Design the front section of a forming cell's welded deck. Datum: deck centre, top face; x right, y rearward, mm.

- The middle plate fills x ±775, y ±405, with 8 mm corner radii. The rear section meets yours at y = 0, outside x = ±775. Tops are flush.
- Beam tops lie at z = −50: two along x = ±790, 120 wide, and one along y = −390, 100 wide. The first two end at y = −510, against 220 mm square upright box sections centred on (±760, −620). These have their tops at z = −50 too, carry the columns and let the tie rods through.
- Columns stand at (±740, −600). Each has eight M20 screws on a ±122 grid and a 36 mm tie rod through its centre, and presses down with about 104 kN.
- Also to be held: M16 at (±800, −130), M8 at (±850, −63), M5 at (±78, −525) and (±142, −525).
- Shut doors touch y = −540 in the middle. From about x = ±424 their inner faces slant forward to (±526, −762).
- Guards stand at x = ±902 and y = −762.

Two a year, indoors.

The beams and the flush tops set the thickness at 50 mm. I flame-cut the section from S235 plate, which welds well to the beams. It is a wide U, 1,780 × 750 mm and about 190 kg, whose arms run back to y = 0 so that its seams with the middle plate lie over beams.

The front edge sits at y = −540 between x = ±450, where the doors rest, then slants out to (±600, −750) and stays clear of their slanted parts. The outer edges keep 12 mm from the guards. Inner corners have a 5 mm radius, inside the middle plate's 8 mm, so the plates don't foul there. Along the sides the opening is 1,554 mm wide, x = ±777, which leaves 2 mm a side. At exactly the middle plate's 1,550 mm the two could foul, since flame-cut widths can be a millimetre or two out; the seam welds fill the gap. I ask the rear section's designer for the same 1,554 mm, as the middle plate lies between those arms too.

Column threads are 34 mm deep, 1.7 diameters. With the drill's run-out of 5 mm, 11 mm of plate stays below. The tie rods get 40 mm holes. All holes are drilled and tapped in a jig after welding, since weld shrinkage would move them.

The model, in build123d:

```python
"""Front deck. The robot's seat, with its yokes, and the outlet belong to the other plates, and cut nothing here."""

import math
from build123d import *

PITCH = {4: 0.7, 5: 0.8, 6: 1, 8: 1.25, 10: 1.5, 12: 1.75, 16: 2, 20: 2.5, 24: 3}
CORE = {4: 3.3, 5: 4.2, 6: 5, 8: 6.8, 10: 8.5, 12: 10.2, 16: 14, 20: 17.5, 24: 21}
CLEAR = {4: 4.3, 5: 5.5, 6: 6.6, 8: 9, 10: 11, 12: 13.5, 16: 17.5, 20: 22}
DOWEL_D = 10
DECK_T = 50
DECK_X = 890
DECK_Y = 750
DECK_SEAM = (775, 405)  # the seams round the middle plate lie on the side and cross beams
SEAM_GAP = 2  # on each side of the middle plate, for the error of flame-cut plates; the weld fills it
SEAT_D, SEAT_DEPTH, SEAT_TAP = 790, 2, 25  # each robot's seat is milled flat after its frame is welded and stress-relieved
SEAT_CLAMP = (410, 300)  # four holes hold the plate on the mill
RECESS_X, RECESS_Y, RECESS_MOUTH = 450, 540, 600
DECK_HOLE_D, LIFTING_HOLE = 80, (470, -90)
ACCESS_D = 20  # lets a key reach a yoke's screws, so that one strut comes out alone
COLUMN_AT = (740, 600)
FLANGE_BOLT = 122
FLANGE_BOLTS = [(i * FLANGE_BOLT, j * FLANGE_BOLT) for i in (-1, 0, 1) for j in (-1, 0, 1) if i or j]
TIE_HOLE = 40
MULLION_BOLT = (850, 63)
LOCK, LOCK_X, LOCK_SCREW = (90, 30, 30), 110, 32  # one at the top and one at the bottom of each door
OUTLET_AT = (-685, 280)
OUTLET_SCREW = 112
EARTH_AT = (-490, 330)
POST_X = 740
POST_BOLT = (60, 130)
PAIRS = (0, 120, 240)
BASE_PIVOT = (95, 275)
YOKE_TURN = 30  # each base yoke is turned so far, and tucks its motor in toward the next pair
BASE_BOLT = (132, 332)
BASE_DOWEL = (150, 45)
YOKE_SCREW = 17
HIGH = (Align.CENTER, Align.CENTER, Align.MAX)


def polar(radius, angle):
    return radius * math.cos(math.radians(angle)), radius * math.sin(math.radians(angle))


def turn(point, angle):
    c, s = polar(1, angle)
    return point[0] * c - point[1] * s, point[0] * s + point[1] * c


def ring_of(radius, count, start=0):
    return [polar(radius, start + 360 * k / count) for k in range(count)]


def corners(x, y):
    return [(x, y), (-x, y), (-x, -y), (x, -y)]


def outline(points, plane=Plane.XY):
    """A flat outline; a point (x, y, r) is rounded."""
    with BuildSketch() as flat:
        Polygon(*[p[:2] for p in points], align=None)
        for p in points:
            if len(p) == 3:
                fillet(flat.vertices().sort_by_distance((p[0], p[1], 0))[0], p[2])
    face = flat.face()
    return plane * (face if face.normal_at().Z > 0 else -face)


def rounded(width, depth, radius, centre=(0, 0), angle=0):
    return [(*turn((centre[0] + x, centre[1] + y), angle), radius) for x, y in corners(width / 2, depth / 2)]


def three_times(points):
    return [(*turn(p[:2], a), *p[2:]) for a in PAIRS for p in points]


def yoke_screws(seats):
    """A seat is a yoke's centre, and the angle along which its pin runs."""
    return [(c[0] + u, c[1] + v) for c, angle in seats for u, v in ring_of(YOKE_SCREW, 2, angle)]


def on_face(points, z, up=1):
    """Places on a level face that looks up or down."""
    return [Pos(x, y, z) * Rot(0 if up > 0 else 180, 0, 0) for x, y in points]


def sink(places, d, depth):
    with Locations(*places):
        Cylinder(d / 2, depth, align=HIGH, mode=Mode.SUBTRACT)


def drill_depth(size, depth):
    return depth + 2 * PITCH[size]


def tap(places, size, depth):
    """Blind threads, with the tap drill's hole below them."""
    sink(places, size, depth)
    sink(places, CORE[size], drill_depth(size, depth))


COLUMNS = corners(*COLUMN_AT)
BASE_BOLTS = three_times([(s * BASE_BOLT[0], -BASE_BOLT[1]) for s in (-1, 1)])
BASE_DOWELS = ring_of(BASE_DOWEL[0], 2, BASE_DOWEL[1])
BASE_SEATS = [(turn((s * BASE_PIVOT[0], -BASE_PIVOT[1]), a), a + s * YOKE_TURN) for a in PAIRS for s in (-1, 1)]
LOCK_Y = -RECESS_Y + LOCK[1] / 2
LOCK_TAPS, LOCK_TAP = [(s * LOCK_X + u * LOCK_SCREW, LOCK_Y) for s in (-1, 1) for u in (-1, 1)], 13
OUTLET_SCREWS = [(OUTLET_AT[0] + s * OUTLET_SCREW, OUTLET_AT[1]) for s in (-1, 1)]
POST_BOLTS = [(s * POST_X + u, v) for s in (-1, 1) for u, v in corners(*POST_BOLT)]
DECK_CUTS = [LIFTING_HOLE, turn(LIFTING_HOLE, 180), OUTLET_AT]
DECK_TAPS = {20: [(x + u, y + v) for x, y in COLUMNS for u, v in FLANGE_BOLTS], 16: POST_BOLTS,
             8: [*OUTLET_SCREWS, EARTH_AT, *corners(*MULLION_BOLT)], 5: [(x, s * y) for x, y in LOCK_TAPS for s in (-1, 1)]}
DECK_TAP_DEPTH = {20: 34, 16: 29, 8: 20, 5: LOCK_TAP}
DOWEL_DEPTH = 22
FRONT = -1
MIDDLE = 0


def deck_outline(side):
    x, y = DECK_SEAM
    half = [(RECESS_X, side * RECESS_Y), (RECESS_MOUTH, side * DECK_Y), (DECK_X, side * DECK_Y), (DECK_X, 0), (x + SEAM_GAP, 0), (x + SEAM_GAP, side * y, 5)]
    return rounded(2 * x, 2 * y, 8) if side == MIDDLE else [(-p[0], *p[1:]) for p in half[::-1]] + half


def within(side, points):
    return [(x, y) for x, y in points if side == (MIDDLE if abs(x) < DECK_SEAM[0] and abs(y) < DECK_SEAM[1] else math.copysign(1, y))]


def robot_seat(thickness):
    """A robot's seat in a plate whose face is at z = 0."""
    sink(on_face([(0, 0)], 0), SEAT_D, SEAT_DEPTH)
    sink(on_face(corners(*SEAT_CLAMP), 0), CLEAR[6], thickness)
    sink(on_face(yoke_screws(BASE_SEATS), 0), ACCESS_D, thickness)
    sink(on_face(BASE_DOWELS, -SEAT_DEPTH), DOWEL_D, DOWEL_DEPTH)
    tap(on_face(BASE_BOLTS, -SEAT_DEPTH), 16, SEAT_TAP)


side = FRONT

# the deck is three plates, welded to the beams under their seams: one plate is too large for the cutting table and the mill
with BuildPart() as deck:
    extrude(outline(deck_outline(side)), DECK_T, dir=(0, 0, -1))
    for size, points in DECK_TAPS.items():
        if within(side, points):
            tap(on_face(within(side, points), 0), size, DECK_TAP_DEPTH[size])
    if side == MIDDLE:
        sink(on_face(DECK_CUTS, 0), DECK_HOLE_D, DECK_T)
        robot_seat(DECK_T)
    else:
        sink(on_face(within(side, COLUMNS), 0), TIE_HOLE, DECK_T)

result = deck.part
```
